- Holds a 23 kg battery down on its tray inside a field robot. Six share the work: two on each long side and one at each end.
- Datum: the tray's top face and the battery's side face.
- The battery is 220 mm high, and its size varies by a millimetre or two.
- An M5 screw comes up through the tray 17 mm out from the battery.
- A soft pad, 30 mm square and 4 mm thick when squeezed, lies on the battery's top, centred 21 mm in from its side.
- At one end a terminal begins 42 mm in from the edge; stay clear of it.
- Battery and clamps leave through a hatch with 32 mm of room all round. The ceiling is 242 mm up.
- Jolts lift the battery with its own weight, 38 N for each clamp.
- Damp air; 60 a year.

One strip of 2 mm DC01, laser-cut, folded twice and zinc-plated, does the job at both sides and ends.

- The strip is 30 mm wide. Its lip reaches 36 mm over the battery: enough to cover the pad and still 6 mm short of the terminal.
- The lip's underside is 224 mm up, which leaves the pad its 4 mm.
- The foot ends 28 mm out from the battery, so it passes the hatch with 4 mm to spare.
- The screw hole is a slot with 4 mm of travel. The clamp is pushed against the battery before it is tightened, which takes up the battery's tolerance.
- The foot is weakest at the slot: 38 N × 38 mm / 16 mm³ = 90 MPa, below the yield of this soft sheet.

The part in build123d (millimetres):

```python
"""Battery clamp. Drawn for a long side: y = 0 is the battery's middle, so its side face lies at y = 120, and z = 0 is the tray's top face. It is slid against the battery on its slot, and its lip holds the battery down through a foam pad."""

from build123d import *

CLEAR = {2: 2.4, 2.5: 2.9, 3: 3.4, 4: 4.5, 5: 5.5, 6: 6.6, 8: 9, 10: 11, 12: 13.5, 16: 17.5, 20: 22}  # ISO 273 medium
BATTERY = (300, 240, 220)
STRAP_W = 30
STRAP_FOOT = 26
STRAP_LIP = 36
PAD_GAP = 4
SKIRT_T = 2


def outline(points, plane=Plane.XY, radius=0):
    """A polygon on a plane; a third number rounds that corner, radius rounds all the others."""
    with BuildSketch(plane) as sketch:
        Polygon(*[p[:2] for p in points], align=None)
        for p in points:
            if r := p[2] if len(p) > 2 else radius:
                fillet(sketch.vertices().sort_by_distance((p[0], p[1], 0))[0], r)
    return sketch.sketch


def folded(points, thickness, radius, plane=Plane.XZ):
    """The section of a folded sheet. points: one face of it, with the metal to their left; radius: inside the bends."""
    line = [Vector(p) for p in points]
    ways = [(b - a).normalized() for a, b in zip(line, line[1:])]
    face, back = [], []
    for p, a, b in zip(line, (ways[0], *ways), (*ways, ways[-1])):
        q = p + (a + b).rotate(Axis.Z, 90) * (thickness / (1 + a.dot(b)))
        bend = a.cross(b).Z
        radii = (0, 0) if abs(bend) < 1e-6 else (radius + thickness, radius) if bend > 0 else (radius, radius + thickness)
        face.append((p.X, p.Y, radii[0]))
        back.append((q.X, q.Y, radii[1]))
    return outline(face + back[::-1], plane)


def clamp_screw(z):
    return Pos(0, BATTERY[1] / 2 + SKIRT_T + STRAP_FOOT / 2 + 2, z)


y, top = BATTERY[1] / 2, BATTERY[2] + PAD_GAP
with BuildPart() as clamp:
    extrude(folded([(y - STRAP_LIP, top), (y, top), (y, 0), (y + SKIRT_T + STRAP_FOOT, 0)], SKIRT_T, SKIRT_T, Plane.YZ), STRAP_W / 2, both=True)
    with BuildSketch():
        with Locations(clamp_screw(0)):
            SlotCenterToCenter(4, CLEAR[5], rotation=90)
    extrude(amount=SKIRT_T, mode=Mode.SUBTRACT)

result = clamp.part
```
